On the top module of a battery stack, the right end cover has an opening in its upper face. This part closes it and lets three cables out to the inverter. Sizes in mm: out from the end wall, y rearward from mid-depth, z up from the module's underside.
- Opening: from the wall to 31.5 out, y −32 to 76. The cover's upper face lies at z 379.5, and the cover is pushed on last, toward the wall.
- Cables: 8 thick at y 6 and y 55, 5.5 thick at y 34, all 13 out. They already carry their plugs, so they cannot be threaded through holes.
- A rubber sheet that grips them is bonded underneath, 3 to 31 out, y −9.5 to 70.5.
- Free fixing point: an M5 thread in the wall at (−19, 367).
- The cables are held elsewhere; nothing stands on the part.
- Outdoors under eaves, hosed. One a stack, 10,000 a year.

Cables with plugs on have to be laid in from the side, so the cap has three slots open at its outer edge. The end cover, which goes on afterwards, closes them.

The slots are 12, 9.5 and 12 mm wide, 4 mm more than their cables. That keeps the steel off the jackets while the rubber underneath does the gripping. Their round ends are centred 13 mm out, where the cables rise.

With no load but its own weight and the rubber's, 1.2 mm galvanised sheet is enough. It is blanked and slotted in one stroke, folded once and powder coated against the weather. The plate is 107 mm long and reaches 31 mm out, which leaves 0.5 mm to the opening's outer edge; its top is flush with the cover at z 379.5.

A leg 7 mm high lies along the wall. From it a 17 mm wide tab reaches down to the free M5 thread, so one screw holds the cap and the wall needs no new hole.

The model, in build123d:

```python
"""Right top cap. For the inverter, the two upper leads and the data cable are laid into three open slots, which the cover then closes."""

from build123d import *

HEIGHT = 380
BOTH = (-1, 1)
CLEAR = {3: 3.4, 4: 4.5, 5: 5.5, 6: 6.6, 8: 8.4}
SEAM = 0.5
NOTCH_Y, NOTCH_L, NOTCH_OUT = 22, 108, 31.5  # the opening in the cover: its middle, length and reach
HANDLE_Y = -19
TIE_TOP = (HANDLE_Y, 367)
TIE_EDGE = 8.5
CAP_T = 1.2
CAP_LEG = 7
EXIT_PLAY = 4
JUNCTION_Y = 34
LEAD_OFF = 28
LEAD_D = 8
DATA_D = 5.5
PLUS, MINUS = -1, 1  # the plus lead lies in front of the data cable
PLUG_OUT = 13
PLUG_Y = {PLUS: JUNCTION_Y - LEAD_OFF, MINUS: 55}
EXITS = [(PLUG_Y[PLUS], LEAD_D), (JUNCTION_Y, DATA_D), (PLUG_Y[MINUS], LEAD_D)]  # y, cable


def folded(points, t, plane=Plane.XY, radius=None):
    """The section of a sheet t thick along its middle line, bent at an inside radius of t unless another is given."""
    line, radius = [Vector(*p) for p in points], radius or t
    ways = [(b - a).normalized() for a, b in zip(line, line[1:])]
    lefts = [Vector(-w.Y, w.X) for w in ways]
    mitres = [lefts[0], *((a + b) / (1 + a.dot(b)) for a, b in zip(lefts, lefts[1:])), lefts[-1]]
    turns = [a.cross(b).Z for a, b in zip(ways, ways[1:])]
    skins = {side: [p + m * (side * t / 2) for p, m in zip(line, mitres)] for side in BOTH}
    with BuildSketch(plane) as section:
        Polygon(*skins[-1], *reversed(skins[1]), align=None)
        for side, skin in skins.items():
            for corner, turn in zip(skin[1:], turns):
                fillet(section.vertices().sort_by_distance(corner)[0], radius if side * turn > 0 else radius + t)
    return section.sketch


def top_cap():
    """A right-hand cap without its slots. It closes the cover's notch on the top module, and is held by one screw in the wall's free M5 thread."""
    h, top = CAP_T / 2, HEIGHT - SEAM
    section = folded([(h, top - CAP_LEG), (h, top - h), (NOTCH_OUT - SEAM, top - h)], CAP_T, Plane.XZ.offset(-NOTCH_Y))
    with BuildPart() as cap:
        extrude(section, amount=NOTCH_L / 2 - SEAM, both=True)
        fillet(cap.edges().filter_by(Axis.Z).group_by(Axis.X)[-1], 3)
        with BuildSketch(Plane.YZ):
            with Locations(TIE_TOP):
                RectangleRounded(2 * TIE_EDGE, 2 * TIE_EDGE, 2)
                Circle(CLEAR[5] / 2, mode=Mode.SUBTRACT)
        extrude(amount=CAP_T)
    return cap.part


plain = top_cap()
with BuildPart() as cap:
    add(plain)
    with BuildSketch(Plane.XY.offset(HEIGHT - SEAM)):
        for y, cable in EXITS:
            with Locations((NOTCH_OUT, y)):
                SlotCenterToCenter(2 * (NOTCH_OUT - PLUG_OUT), cable + EXIT_PLAY)
    extrude(amount=-CAP_T, mode=Mode.SUBTRACT)

result = cap.part
```
